A tiny camera module sits in a tilting ABS barrel, and this piece closes the barrel's rear end for good and keeps the module from moving back. From the barrel's rear edge, the module's 6.5 mm square back lies 3.0 mm in. The barrel's bore is 10.0 mm across, with a 3.9 mm wide flat 4.6 mm from the axis. A flat cable up to 5 mm wide and 0.3 mm thick leaves the module 2.85 mm from the axis, opposite the flat, and has to come out to the rear. Nothing may stand out behind the edge; 100,000 a year.

Closing the barrel for good suggests cement, so the back is moulded in ABS like the barrel, and the two bond well. It is a disc 1.3 mm thick and 9.88 mm across, which leaves 0.06 mm all round for the cement. A small chamfer leads it into the bore, and it ends flush with the barrel's edge.

A ring 4 mm across with a 2 mm hole stands 1.7 mm forward from the disc and bears on the middle of the module's back. It stays clear of the cable, which passes through a slot of 5.2 × 1.1 mm. A flat on the disc's rim matches the one in the bore, so the slot can only end up opposite the cable.

The part in FreeCAD (millimetres):

```python
"""Camera back. z runs backward from the barrel's front face; the barrel's rear edge is at z = CAMERA_L."""

import math
import FreeCAD as App
import Part
from FreeCAD import Vector

CAMERA_D = 12.2
CAMERA_L = 10.5
CAMERA_WALL = 1.1
MODULE_L = 7.5


def tan(degrees):
    return math.tan(math.radians(degrees))


def outline(x0, x1, y0, y1, z):
    """A level rectangular wire."""
    return Part.makePolygon([Vector(x0, y0, z), Vector(x1, y0, z), Vector(x1, y1, z), Vector(x0, y1, z), Vector(x0, y0, z)])


def turned(*profile):
    """A solid of revolution about z through (radius, z) points."""
    points = [Vector(x, 0, z) for x, z in profile]
    face = Part.Face(Part.makePolygon(points + points[:1]))
    return face.revolve(Vector(0, 0, 0), Vector(0, 0, 1), 360)


def camera_key(grow):
    """A flat in the housing's mouth, which clocks the back."""
    bore = CAMERA_D / 2 - CAMERA_WALL
    y0, y1 = -bore - 0.3, 0.4 + grow - bore
    spread = (CAMERA_L + grow - 1) * tan(0.5)
    return Part.makeLoft([
        outline(-2.5 - spread, 2.5 + spread, y0 - spread, y1 + spread, 1),
        outline(-2.5, 2.5, y0, y1, CAMERA_L + grow),
    ], True, True)


r = CAMERA_D / 2 - CAMERA_WALL - 0.06
back = turned((0, CAMERA_L - 1.3), (r - 0.3, CAMERA_L - 1.3), (r, CAMERA_L - 1), (r, CAMERA_L), (0, CAMERA_L))
back = back.fuse(turned((1, MODULE_L), (2, MODULE_L), (2, CAMERA_L - 1), (1, CAMERA_L - 1))).removeSplitter()     # holds the module forward
back = back.cut(Part.makeBox(5.2, 1.1, 3, Vector(-2.6, 2.3, CAMERA_L - 2)))     # for the flat cable
back = back.cut(camera_key(0.06))     # and the flat

result = back
Part.show(result)
```
